This part closes the upper end of a vacuum bottle, where the moving stem comes out. Heights are from the contact plane, along the axis.

Outside sits a thin metal seal ring, 84.46 mm bore and 0.77 mm wall, whose free edge is at 114 mm. The final vacuum-tight joint is made at that edge, 16 mm from the glass.

On the vacuum side, at 108 mm, a stainless bellows (38 mm bore, 52 outside) and an end shield (60.5 to 73 mm in diameter) are brazed on.

On the air side a guide bush and an aluminium seat are cemented to a flat face. The seat covers 62 to 77 mm in diameter. The bush's body, 34 mm in diameter, passes through into the bellows.

The atmosphere presses with 0.1 MPa for the whole life, and leakage ends that life. The part is baked out before use. Keep tooling cheap. Volume: 1,500 a year.

The plate must hold the atmosphere, take brazed parts on one face and cemented ones on the other, and end in an edge that can be welded. A shallow cup does all of it. I spin it from 2 mm 304L, which brazes and welds tight, and then turn rim and hole to fit.

The base lies at 108 to 110 mm. With a hole in the middle it is stressed to about 1.6 x 0.1 x 42.2² / 2² = 71 MPa, well under the steel's yield.

The rim rises 6 mm from the inner face and so meets the seal ring's edge at 114 mm. Turned to 84.4 mm, it slips into the ring with 0.06 mm of play. Turning also thins it to a 1 mm lip. That is close to the ring's 0.77 mm, so both edges melt together.

The 36 mm hole gives the bush 1 mm all round and stays inside the bellows' bore. The inside corner radius is 2 mm, so the seat still lies flat.

CAD program (build123d, mm):

```python
"""Moving end plate. The spun rim is turned to fit the seal ring, which leaves a lip of about the ring's thickness for the edge weld.

z = 0 is the vacuum face, 108 mm from the contact plane; the rim rises toward the air side.
"""

from build123d import *

ORIGIN = (0, 0)
GLASS_END = 98
SEAL_R = 43
SEAL_WALL = 0.8
SEAL_H = 16
END_PLATE_R, END_PLATE_Z, END_PLATE_T, RIM_STOCK = SEAL_R - SEAL_WALL, 110, 2, 1
VACUUM_Z, WELD_Z = END_PLATE_Z - END_PLATE_T, GLASS_END + SEAL_H
STEM_ROOT_D = 36
END_PLATE = (STEM_ROOT_D / 2, END_PLATE_R + RIM_STOCK, WELD_Z - VACUUM_Z, END_PLATE_T, 2)  # spun cups: hole, outside, height, wall, inside corner


def outline(corners, plane=Plane.XY):
    """A polygon; a third number rounds that corner."""
    with BuildSketch() as sketch:
        with BuildLine():
            Polyline([corner[:2] for corner in corners], close=True)
        make_face()
        for x, y, radius in (corner for corner in corners if len(corner) == 3):
            fillet(sketch.vertices().sort_by_distance((x, y, 0))[0], radius)
    face = sketch.face()
    return plane * (face if face.normal_at().Z > 0 else -face)


def half_section(corners):
    """Corners (r, z) of a round piece."""
    return outline(corners, Plane.XZ)


def ring(outside, inside=0, at=ORIGIN, z=0):
    with BuildSketch(Plane.XY.offset(z)) as sketch:
        with Locations(at):
            Circle(outside / 2)
            if inside:
                Circle(inside / 2, mode=Mode.SUBTRACT)
    return sketch.sketch


def cup_section(hole_r, r, height, t, corner):
    """Half section of a spun cup that stands on z = 0."""
    return half_section([(hole_r, 0), (r, 0, corner + t), (r, height), (r - t, height), (r - t, t, corner), (hole_r, t)])


with BuildPart() as plate:
    revolve(cup_section(*END_PLATE))
    extrude(ring(2 * END_PLATE_R), WELD_Z - VACUUM_Z, mode=Mode.INTERSECT)

result = plate.part
```
